- Job: links a height gauge's slider to the thumbwheel above it, so that turning the wheel moves the slider by at least 5 mm.
- Datum: the carriage's lower end, z 0, on the wheel's axis.
- Wheel: threaded M4 × 0.5 right through, from z 6.03 to 13.97, held lengthwise by the carriage.
- Carriage: 20 mm high, with a 4.8 mm hole below the wheel and a 5.8 mm hole above it.
- Slider: its top rises to z 0 at the end of the feed. It has an M2.5 hole, threaded 6 mm deep, on the same axis.
- The stud must not turn with the wheel, and must stop the slider from running off it.
- It goes in from above, through the wheel.
- Load: 15 N along the axis. 3,000 a year.

Since it enters from above, the stud gets smaller downward: a 5 mm head, an M4 × 0.5 thread and an M2.5 end. The end is 5 mm long and is tightened into the slider up to its shoulder, with thread lock, so the wheel cannot unscrew it. A 1 × 1 mm slot in the head takes the screwdriver.

From shoulder to head is 20 mm. With the slider against the carriage, the head's underside is level with the carriage's top at z 20, which is 6.03 mm above the wheel. That is the feed travel. The head passes the 5.8 mm hole but not the wheel, so it ends the feed safely.

The thinnest section is the 1.8 mm relief above the M2.5 thread, where 15 N gives 6 MPa. Free-cutting steel is ample, turned from bar and blackened.

CAD program (CadQuery, mm):

```python
"""Feed stud, head up.

Here z 0 is the head's underside. With the slider against the carriage, that is z 20 in the brief.
"""

import cadquery as cq

M2, M2_5, M3, M4 = 2, 2.5, 3, 4
PITCH = {M2: 0.4, M2_5: 0.45, M3: 0.5, M4: 0.7}  # ISO 261 coarse
EDGE = 0.3
RELIEF_D, RELIEF_W, THREAD_LEAD = {M2_5: 1.8, M4: 3.1}, 1.5, 0.7  # the lead in pitches
FEED_D, FEED_PITCH = M4, 0.5  # ISO 261 fine
STUD_L, STUD_HEAD, STUD_SLOT = 20, (5, 2.5), (1, 1)
STUD_END = M2_5
STUD_IN = 5


def turned(profile):
    """A solid of revolution about z from its (radius, z) points, closed on the axis."""
    points = [(0, profile[0][1]), *profile, (0, profile[-1][1])]
    return cq.Workplane("XZ").polyline(points).close().revolve(360, (0, 0, 0), (0, 1, 0))


def spigot(d, length, top=0, pitch=None):
    """A threaded shank down from z = top, with its lead and relief."""
    lead = THREAD_LEAD * (pitch or PITCH[d])
    return [(d / 2 - lead, top - length), (d / 2, top - length + lead), (d / 2, top - RELIEF_W),
            (RELIEF_D[d] / 2, top - RELIEF_W), (RELIEF_D[d] / 2, top)]


def drum(d, height, edge):
    """A cylinder up from z = 0 with both edges chamfered."""
    return [(d / 2 - edge, 0), (d / 2, edge), (d / 2, height - edge), (d / 2 - edge, height)]


slot_w, slot_depth = STUD_SLOT
slot = (
    cq.Workplane("XY", origin=(0, 0, STUD_HEAD[1]))
    .rect(STUD_HEAD[0] + 1, slot_w)
    .extrude(-slot_depth)
)

stud = turned(
    spigot(STUD_END, STUD_IN, -STUD_L) + spigot(FEED_D, STUD_L, pitch=FEED_PITCH) + drum(*STUD_HEAD, EDGE)
).cut(slot)

result = stud
```
